- One of two equal posts that carry head, screen, computers and covers of a 1.5 m robot.
- Datum: the upper face of the steel foot plate. The underside of the steel top plate lies 912.2 mm above it.
- The posts stand 200 mm apart between centres. Equipment 168 mm wide sits between them.
- Four steel shelves surround each post, at 274, 437, 614 and 824 mm. Flat steel panels lie against the rear faces of both posts.
- All of these are joined to the posts for good.
- Load: up to 90 N m fore and aft at the foot, shared by the pair. Beyond that the robot tips over.
- Indoors, hidden by covers, coated with the finished frame.
- 200 a year.

The neighbours are steel and are joined for good, so a weldable steel section is the plain answer. Square tube gives the panels flat faces to lie on, which round tube wouldn't.

The equipment between the posts leaves 16 mm from a post's centre. Stock tube of 25.4 mm takes 12.7 of that. With a 1.5 mm wall its section modulus is about 1,010 mm³. Half of 90 N m then gives 45,000/1,010 = 45 N/mm² at the foot, low enough for S235 beside a weld. The wall is still thick enough to weld without burning through.

The post is one straight saw cut, 912.2 mm long, with no holes. Shelves and panels are placed by the welding jig. The length sets the height of the top plate, so both posts are cut to the same stop.

The model, in FreeCAD:

```python
"""Upright."""

import FreeCAD as App
import Part
from FreeCAD import Vector

SKIRT_TOP = 214
SKIRT_WALL = 3
PLATE = 4.76
DECK_TOP = SKIRT_TOP - SKIRT_WALL
TUBE = 25.4
TUBE_WALL = 1.5
MAST_TOP = 1128
MAST_FOOT = DECK_TOP + PLATE


def rounded_bar(size, radius, height):
    bar = Part.makeBox(size, size, height, Vector(-size / 2, -size / 2, 0))
    uprights = [e for e in bar.Edges if e.BoundBox.ZLength > height / 2]
    return bar.makeFillet(radius, uprights)


height = MAST_TOP - MAST_FOOT
outer = rounded_bar(TUBE, 2 * TUBE_WALL, height)
inner = rounded_bar(TUBE - 2 * TUBE_WALL, TUBE_WALL, height)
tube = outer.cut(inner)

result = tube
Part.show(result)
```
